This is the outer shell of a camera's fixed base, which stands dry on a shelf. Datum: shelf top, z = 0, on the pan axis; +y is the rear.

A foot plate (z = 0 to 2.5) and a deck (top at z = 45.5) lie inside it. Both are 92.4 x 95.4, with sides bowed R107.7 and corners R29.7. Four M3 hexagon spacers stand under the deck at x ±31, y ±33. Their studs pass it in 3.4 mm holes, rise 3 mm above it and are screwed up into the shell, which clamps the deck.

An 85 mm turntable turns above, underside at z = 69.5. Its 62 mm hub flange reaches down to z = 68. A 2 mm pin at radius 36, at the rear in mid-travel, hangs to z = 66.5 and must stop at ±175° against 0.18 N m.

Rear plugs: 11.7 x 8.2 at x = 0, z = 17.3; 12.7 x 4.4 at x = 17, z = 12.7, its latch lifting to z = 20. Electronics inside give off heat. Everything must pass a 128 mm bore. 25 a year.

The foot and the deck carry the camera's weight, so the shell is a cover and a pan stop, and its inserts are the nuts that hold the deck down on its spacers. At 25 a year I print it in nylon powder, which gives the bowed walls, inside bosses and slots in one piece, and paint it black.

Walls are 2 mm, with 0.3 mm of play round foot and deck. The shell rests on the deck and ends 0.5 mm above the shelf, so no weight passes through it. Four bosses under the roof, ribbed to the wall, take M3 inserts over the studs. The spacers are turned into them one by one from below, before the foot goes on.

The roof is 4 mm thick at z = 69, because the stop slot goes 2.9 mm into it. The slot is 2.8 mm wide and leaves a land of about 4 mm between its ends. The pin meets that with 0.18 / 0.036 = 5 N. A 64 mm opening clears the hub by 1 mm all round.

Seven slots of 2 x 26 mm in each side let warm air out. The rear windows pass both plugs, with a notch for the latch.

The model, in build123d:

```python
"""Base shell, drawn from the shelf's top at z = 0. The heights named Z_ count from 132.5 mm below that; Z_CAMERA is the shelf's top."""

import math
from build123d import *

CAMERA_W, CAMERA_L, CAMERA_SIDE_R, CAMERA_CORNER_R = 97, 100, 110, 32
CAMERA_H = 69
Z_TURNTABLE, TURNTABLE_GAP = 202, 0.5
PINHOLE_D, PINHOLE_AT = 1.2, (-42, -17.5)  # in the top of the base, beside the turntable
Z_CAMERA = Z_TURNTABLE - TURNTABLE_GAP - CAMERA_H
PAN_RANGE = 175
WEB_T = 3
PIN_D = 2
STOP_PLAY = 0.2
Z_PAN_SEAT = 178
SHELL_WALL = 2
SHELL_TOP = 4
SHELL_LIFT = 0.5
SHELL_OPENING = 64
SHELL_EDGE = 0.8
VENT_W, VENT_L, VENT_PITCH, VENT_Z = 2, 26, 5, 29
PILLAR_X = 31
PILLAR_Y = 33
PILLAR_L = 32
BOARD_T = 1.6
BATTERY_AT = (17, 44)
PAN_STOP_R = 36
PAN_SLOT_DEPTH = 2.9
MICRO_FIT = (12.7, 4.4, 9.9)
RJ45 = (15.4, 13.5, 17.8)
MICRO_FIT_LATCH_W, MICRO_FIT_LATCH_H, LATCH_ROOM = 4, 7, 2.5  # its top over the board, and what the shell leaves it to lift
Z_MAIN_BOARD = Z_PAN_SEAT - WEB_T - PILLAR_L - BOARD_T
Z_MAIN_TOP = Z_MAIN_BOARD + BOARD_T
Z_NETWORK = Z_MAIN_TOP + RJ45[1] / 2
PILLARS = [(sx * PILLAR_X, sy * PILLAR_Y) for sx, sy in ((1, 1), (-1, 1), (-1, -1), (1, -1))]
UP = (Align.CENTER, Align.CENTER, Align.MIN)


def arc_slot(r, middle, half_angle, width):
    """The slot in which a stop pin runs half_angle to each side; its ends meet the pin there."""
    half = half_angle - math.degrees((width - PIN_D) / 2 / r)
    with BuildSketch() as slot:
        with BuildLine():
            path = CenterArc((0, 0), r, middle - half, 2 * half)
        SlotArc(path, width)
    return slot.sketch


def camera_outline(inset=0):
    """A square with bowed sides and round corners."""
    r = CAMERA_SIDE_R - inset
    with BuildSketch() as outline:
        Rectangle(2 * CAMERA_W, 2 * CAMERA_L)
        for x, y in ((1, 0), (-1, 0), (0, 1), (0, -1)):
            with Locations(Pos(x * (CAMERA_W / 2 - CAMERA_SIDE_R), y * (CAMERA_L / 2 - CAMERA_SIDE_R)) * Rot(0, 0, math.degrees(math.atan2(-y, -x)))):
                Circle(r, mode=Mode.INTERSECT)
        fillet(outline.vertices(), CAMERA_CORNER_R - inset)
    return outline.sketch


ceiling, deck = CAMERA_H - SHELL_TOP, Z_PAN_SEAT - Z_CAMERA
with BuildPart() as shell:
    extrude(Pos(0, 0, SHELL_LIFT) * camera_outline(), CAMERA_H - SHELL_LIFT)
    fillet(shell.edges().group_by(Axis.Z)[-1], SHELL_EDGE)
    extrude(camera_outline(SHELL_WALL), ceiling, mode=Mode.SUBTRACT)
    with BuildSketch(Plane.XY.offset(deck)):
        for x, y in PILLARS:
            with Locations(Pos(x, y) * Rot(0, 0, math.degrees(math.atan2(y, x)))):
                Circle(4.5)
                Rectangle(7, 2 * SHELL_WALL, align=(Align.MIN, Align.CENTER))
    extrude(amount=ceiling - deck)
    with Locations([(x, y, deck) for x, y in PILLARS]):
        Cylinder(2, 6, align=UP, mode=Mode.SUBTRACT)  # for M3 inserts
    Hole(SHELL_OPENING / 2)
    with Locations((*PINHOLE_AT, CAMERA_H)):
        Hole(PINHOLE_D / 2, SHELL_TOP)
    extrude(Pos(0, 0, CAMERA_H) * arc_slot(PAN_STOP_R, 90, PAN_RANGE, PIN_D + 4 * STOP_PLAY), -PAN_SLOT_DEPTH, dir=(0, 0, 1), mode=Mode.SUBTRACT)
    with BuildSketch(Plane.YZ):
        with Locations((0, VENT_Z)), GridLocations(VENT_PITCH, 0, 7, 1):
            SlotOverall(VENT_L, VENT_W, rotation=90)
    extrude(amount=CAMERA_W, both=True, mode=Mode.SUBTRACT)
    with BuildSketch(Plane.XZ):
        with Locations((0, Z_NETWORK - Z_CAMERA)):
            RectangleRounded(RJ45[0], RJ45[1] - 1, 1)
        with Locations((BATTERY_AT[0], Z_MAIN_TOP + MICRO_FIT[1] / 2 - Z_CAMERA)):
            RectangleRounded(MICRO_FIT[0] + 1, MICRO_FIT[1] + 2, 1)
        with Locations((BATTERY_AT[0], Z_MAIN_TOP - Z_CAMERA)):
            RectangleRounded(MICRO_FIT_LATCH_W + 3, MICRO_FIT_LATCH_H + LATCH_ROOM, 1, align=(Align.CENTER, Align.MIN))
    extrude(amount=-CAMERA_L, mode=Mode.SUBTRACT)

result = shell.part
```
